A robot arm stands on a column made of two 12 mm steel end plates, 189 mm apart, and whatever you put between them. Your piece is welded to both with 4 mm outside seams. Datum: its own centre line.

Cables pass through a 90 mm hole at (8, 24) in the lower plate and a 104 × 80 mm window centred at (0, 24) in the upper one; neither may be covered. M8 threads run right through the upper plate at (±72.5, ±84), and the seam must stay clear of them. Screw heads 13 mm across sit on the lower plate at (±60, ±122).

The stretched arm tilts the column with 85 N m at rest and up to 750 N m at full speed. It places parts to ±0.05 mm at 600 mm reach, and the column should use up little of that. We build 40 a year.

The cable window is 104 mm wide and the upper threads begin 68.5 mm from the centre, so the walls have to stand between those limits. Stock hollow section of 120 × 200 × 6 mm does it: 108 mm clear inside, and a seam that ends 64 mm out. At 140 mm width the seam would run into the threads.

Stiffness matters more than strength. Across its narrow side the section has 8.74 million mm⁴, with its rounded corners. At rest, 85 N m over 189 mm tilts it by 0.0000088 rad, which is 0.005 mm at 600 mm reach, a tenth of the tolerance. At full speed the stress is only 750,000 / 146,000 = 5 N/mm².

A closed section also resists twisting as the arm starts and stops, and it hides the cables. The piece is one saw cut at each end with no other work; the end plates are faced after welding, so the cuts needn't be exact. It is powder coated with the column.

The model, in build123d:

```python
"""Pedestal tube."""

from build123d import *

UP = (0, 0, 1)
CENTRE = [(0, 0)]
DECK_Z = 715
PEDESTAL_TUBE = (120, 200)
PEDESTAL_WALL = 6
PEDESTAL_R = 12
PEDESTAL_T = 12
BASE_Z = 928
PEDESTAL_L = BASE_Z - DECK_Z - 2 * PEDESTAL_T


def prism(sketch, z0, z1, mode=Mode.ADD):
    extrude(sketch.moved(Pos(0, 0, z0)), amount=z1 - z0, dir=UP, mode=mode)


def rectangles(size, at=CENTRE, r=0):
    with BuildSketch(mode=Mode.PRIVATE) as plan:
        with Locations(*at):
            RectangleRounded(*size, r) if r else Rectangle(*size)
    return plan.sketch


def block(size, z0, z1, at=CENTRE, r=0):
    prism(rectangles(size, at, r), z0, z1)


def window(size, z0, z1, at=CENTRE, r=0):
    prism(rectangles(size, at, r), z0, z1, Mode.SUBTRACT)


with BuildPart() as tube:
    block(PEDESTAL_TUBE, 0, PEDESTAL_L, r=PEDESTAL_R)
    window([size - 2 * PEDESTAL_WALL for size in PEDESTAL_TUBE], 0, PEDESTAL_L, r=PEDESTAL_R - PEDESTAL_WALL)

result = tube.part
```
